A rubber track 150 mm wide is driven through its inner lugs, which are 40 mm wide, 16 high, 28 long at the root and 14 at the tip, at a pitch of 64 mm, with the cords 3.7 mm outside the running face. The wheel that drives it sits on a hub with a 56 mm pilot and a flange 106 mm across, its face 72 mm from the chassis plate, where six M8 screws on an 88 mm circle also clamp an outer ring that carries the belt from 98 mm outward and whose boss, also 106 mm across, reaches in to 84 mm; the track's middle lies at 75 mm, and a fixed bearing housing, 114 mm across up to 12 mm from the plate and 78 mm beyond, must stay clear. It turns at 100 rpm with 70 N m, 140 at peak, in mud and grit, has to spin freely on the pilot once the screws are out, and 50 a year are needed.

Nine lugs at 64 mm pitch put the cords on a radius of 91.7 mm, so the running face gets a radius of 88 mm.

Narrow teeth would dig into the rubber. Here the flanks are 44 mm wide and push on the whole width of a lug: if one lug takes the rated torque, 70 / 0.088 = 795 N on about 40 x 14 mm is 1.4 MPa. The gaps are 18 mm deep, 2 more than the lugs, and open by 26 degrees on each flank so that lugs leave freely.

A drum with a 7 mm wall reaches inward over the bearing housing and carries the belt on that side. A 12 mm web takes the screws, and its 56.2 mm bore turns on the pilot when they are out.

It is turned from 6061-T6 bar, then the gaps are milled. Hard anodising, 25 µm, stands up to the grit.

CAD program (CadQuery, mm):

```python
"""Sprocket. A drum whose teeth push on the whole width of the lugs: 1.4 MPa if one lug takes the rated torque. Drum and wheel ring carry the belt on both sides of them."""

import math
import cadquery as cq

SIDES = (-1, 1)  # toward the chassis plate, away from it
HULL_Y = 200
TRACK_Y = 285
LUG_W = 40
LUG_H = 16
LUG_TIP = 14
SPROCKET_R = 88
TEETH = 9
INNER_T = 10
INNER_Y = HULL_Y + INNER_T  # the chassis plate's outer face, where the sprocket's z = 0 lies
DRUM_FROM, DRUM_WALL, TEETH_W, SPROCKET_AT, SPROCKET_T, GAP_FLANK = 22, 7, LUG_W + 4, 72, 12, 26
WHEEL_PCD = 88

TEETH_FROM, TEETH_TO = (TRACK_Y - INNER_Y + s * TEETH_W / 2 for s in SIDES)


def tooth_gap():
    """The room for one drive lug, along X and on past the rim."""
    root, half, out = SPROCKET_R - LUG_H - 2, LUG_TIP / 2 + 1, SPROCKET_R + 20
    wide = half + (out - root) * math.tan(math.radians(GAP_FLANK))
    return (
        cq.Sketch()
        .polygon([(root, -half), (out, -wide), (out, wide), (root, half), (root, -half)])
        .vertices("<X")
        .fillet(5.5)
    )


web, inside = SPROCKET_AT + SPROCKET_T, SPROCKET_R - DRUM_WALL

# drum, web and wheel ring: (radius, z) about Z
sprocket = (
    cq.Workplane("XZ")
    .moveTo(inside + 1, DRUM_FROM)
    .lineTo(SPROCKET_R - 2, DRUM_FROM)
    .lineTo(SPROCKET_R, DRUM_FROM + 2)
    .lineTo(SPROCKET_R, TEETH_TO - 1)
    .lineTo(SPROCKET_R - 1, TEETH_TO)
    .lineTo(60.5, TEETH_TO)
    .lineTo(60, TEETH_TO - 0.5)
    .lineTo(60, web)
    .lineTo(28.6, web)
    .lineTo(28.1, web - 0.5)
    .lineTo(28.1, SPROCKET_AT + 0.8)
    .lineTo(28.9, SPROCKET_AT)
    .lineTo(60, SPROCKET_AT)
    .tangentArcPoint((62, SPROCKET_AT - 2), relative=False)
    .lineTo(62, TEETH_FROM - 5)
    .lineTo(inside - 2, TEETH_FROM - 5)
    .tangentArcPoint((inside, TEETH_FROM - 7), relative=False)
    .lineTo(inside, DRUM_FROM + 1)
    .close()
    .revolve(360, (0, 0), (0, 1))
)

# gaps between the teeth
gap = cq.Workplane("XY", origin=(0, 0, TEETH_FROM)).placeSketch(tooth_gap()).extrude(TEETH_W)
for k in range(TEETH):
    sprocket = sprocket.cut(gap.rotate((0, 0, 0), (0, 0, 1), 360 * k / TEETH))

# wheel bolts
sprocket = sprocket.cut(
    cq.Workplane("XY").polarArray(WHEEL_PCD / 2, 0, 360, 6).circle(9 / 2).extrude(web)
)

result = sprocket
```
